The plate carries a feed rail on two packs of leaf springs, over a magnet. Its datum is the middle of the rail's screw pattern on the top face, with x along the feed. Rails use M3 screws at y = ±10.5 mm and x = 32.5 with −32.5 or −25.5, and are located at x = −38 and 25 on the centre line, repeatably. The packs are 32 mm wide and lean 15° toward +x as they rise; their inner faces pass x = −34.4 and 45.6 at 13 mm below the datum, with two M4 bolts 17 mm apart there, and reach 4.5 mm further up the slope. An armature bracket 8 mm thick hangs by M4 screws at x = −18.8, y = ±5.5. The magnet fills x = −15 to 27 up to 6 mm below the datum, and must lose no flux. Side plates stand 34 mm apart, up to 7 mm below. The heaviest rail weighs 0.57 kg and shakes at 10 g. Make 200 a year.

With the magnet 1 mm below, a mild steel plate would carry flux past the air gap. I use stainless 304, which is practically non-magnetic.

The rail's inertia is 0.57 × 10 × 9.8 = 56 N, reversing all the time. I therefore mill the plate and both spring seats from one bar, with no joint between them. The plate is 5 mm thick over the magnet and 18 mm deep at the seats. Below the plate the seats narrow to 32 mm, which leaves 1 mm to each side plate.

The dowel at x = −38 lies beyond the left spring face. A nose reaches over the leaves to hold it, tapered from below and 0.5 mm clear of their ends. Both dowel holes are reamed to 2.98 mm for a press fit.

Six M3 threads serve both rail patterns, all over the deep seats. The bracket's screws are countersunk, so the rail lies flat.

CAD program (FreeCAD, mm):

```python
"""Top plate 100. One piece with both upper spring seats. The right seat is its end; over the left one stands a nose that tapers square to the leaves. The brief's datum lies at x = 3, z = 60 here."""

import FreeCAD as App
import Part
from FreeCAD import Vector
from math import cos, radians, sin, tan

TAP_DRILL = {3: 2.5, 4: 3.3, 5: 4.2, 6: 5, 8: 6.8}
CLEARANCE = {3: 3.4, 4: 4.5, 5: 5.5, 6: 6.6, 8: 9}
RUN_OUT = {3: 1.5, 4: 1.2, 5: 1.5, 6: 3}  # drilled beyond a blind thread, which itself runs two pitches or more past its screw's tip
COUNTERSINK = {4: 8.96, 6: 13.44}  # ISO 10642 head
DOWEL_GRIP = 0.02
LEAN = 15  # of the leaves, from upright
SLOPE, COS, SIN = tan(radians(LEAN)), cos(radians(LEAN)), sin(radians(LEAN))
AIR_GAP = 0.8
TOP_X = 3  # middle of the top plate's rail screws
MOUNT_FACE = 18  # where the magnet's foot bears
BRACKET_T = 8  # the armature bracket's thickness
BRACKET_SCREW = (4, 12)
RAIL_PIN = (3, 6)

# The origin is the middle of the base plate's top; the piece is drawn in place.
height = 70
base_t = 10
top_l = 96
top_w = 34
top_t = 5
shoulder = 5  # from the left upper bolt row, along the seat, to the top plate's nose
rail_xs = (-32.5, -25.5, 32.5)  # screw rows, from their middle
rail_y = 10.5
rail_screw = (3, 12)  # screws are (thread, length)
rail_thread = 5.5
rail_pin_xs = (-35, 28)
span = 80  # between the spring seats
lean_x = -4  # middle of that span at z = 0
upper_z = 47  # upper bolt row
leaf_w = 32
bolt_pitch = 17
pack_bolt = (4, 12)
bolt_thread = 8.5
block_h = 13  # the top plate's two spring seats
block_l = 16  # of the right one
armature_t = 5
armature_pitch = 11
core = (30, 20, 16)  # E core: height, depth, stack
foot = (4, 31, 12)  # the magnet's: thickness, width, height


def middle(z):
    return lean_x + z * SLOPE


def seat_x(end, z):
    return middle(z) + end * span / 2


def seat(end, z):
    """The spring seat at height z, at the left (-1) or right (1) end: x across the drive, z out of the face."""
    turn = App.Rotation(Vector(0, end, 0), Vector(SIN, 0, COS), Vector(end * COS, 0, -end * SIN), "ZXY")
    return App.Placement(Vector(seat_x(end, z), 0, z), turn)


def slanted(z0, z1):
    """Side view of what reaches from seat to seat between two heights."""
    return [(seat_x(end, z), z) for end, z in ((-1, z0), (1, z0), (1, z1), (-1, z1))]


top_z = height - base_t
under_z = top_z - top_t
block_z = under_z - block_h
pole_x = MOUNT_FACE - foot[0] - core[1]
bracket_x = pole_x - AIR_GAP - armature_t
block_x = seat_x(1, upper_z) - block_l
leg_x = bracket_x - BRACKET_T
nose_x = seat_x(1, top_z) - top_l
shoulder_z = upper_z + shoulder * COS
DOWN = Vector(0, 0, -1)


def pair(pitch):
    return (-pitch / 2, pitch / 2)


def across(pitch):
    return [(x, 0) for x in pair(pitch)]


def blind_thread(at, size, depth):
    """A tapped hole under the given placement."""
    axis = at.Rotation.multVec(DOWN)
    return [Part.makeCylinder(size / 2, depth, at.Base, axis),
            Part.makeCylinder(TAP_DRILL[size] / 2, depth + RUN_OUT[size], at.Base, axis)]


def seat_holes(z):
    """Two threads in each of a tier's spring seats."""
    holes = []
    for end in (-1, 1):
        for x, y in across(bolt_pitch):
            at = seat(end, z) * App.Placement(Vector(x, y, 0), App.Rotation())
            holes += blind_thread(at, pack_bolt[0], bolt_thread)
    return holes


rail_holes = [(TOP_X + x, y) for x in rail_xs for y in (-rail_y, rail_y)]
rail_pins = [(x, 0) for x in rail_pin_xs]
bracket_holes = [(bracket_x - BRACKET_T / 2, y) for y in pair(armature_pitch)]

root = (seat_x(-1, shoulder_z), shoulder_z)
left, right, end, _ = slanted(block_z, top_z)
outline = [
    left,
    (leg_x, block_z), (leg_x, under_z), (block_x, under_z), (block_x, block_z),  # room for the magnet
    right, end, (nose_x, top_z), (nose_x, root[1] + (root[0] - nose_x) * SLOPE), root, left]
profile = Part.Face(Part.makePolygon([Vector(x, -top_w / 2, z) for x, z in outline]))
plate = profile.extrude(Vector(0, top_w, 0))

for y in pair(leaf_w + top_w):  # the seats swing clear of the side plates
    plate = plate.cut(Part.makeBox(2 * top_l, top_w, block_h, Vector(-top_l, y - top_w / 2, block_z)))

holes = seat_holes(upper_z)
for x, y in rail_holes:
    holes += blind_thread(App.Placement(Vector(x, y, top_z), App.Rotation()), rail_screw[0], rail_thread)
for x, y in rail_pins:
    holes.append(Part.makeCylinder((RAIL_PIN[0] - DOWEL_GRIP) / 2, top_z - shoulder_z, Vector(x, y, top_z), DOWN))
hole_r, head_r = CLEARANCE[BRACKET_SCREW[0]] / 2, COUNTERSINK[BRACKET_SCREW[0]] / 2
for x, y in bracket_holes:
    holes.append(Part.makeCylinder(hole_r, top_z - block_z, Vector(x, y, top_z), DOWN))
    holes.append(Part.makeCone(head_r, hole_r, head_r - hole_r, Vector(x, y, top_z), DOWN))
for hole in holes:
    plate = plate.cut(hole)

result = plate.removeSplitter()
Part.show(result)
```
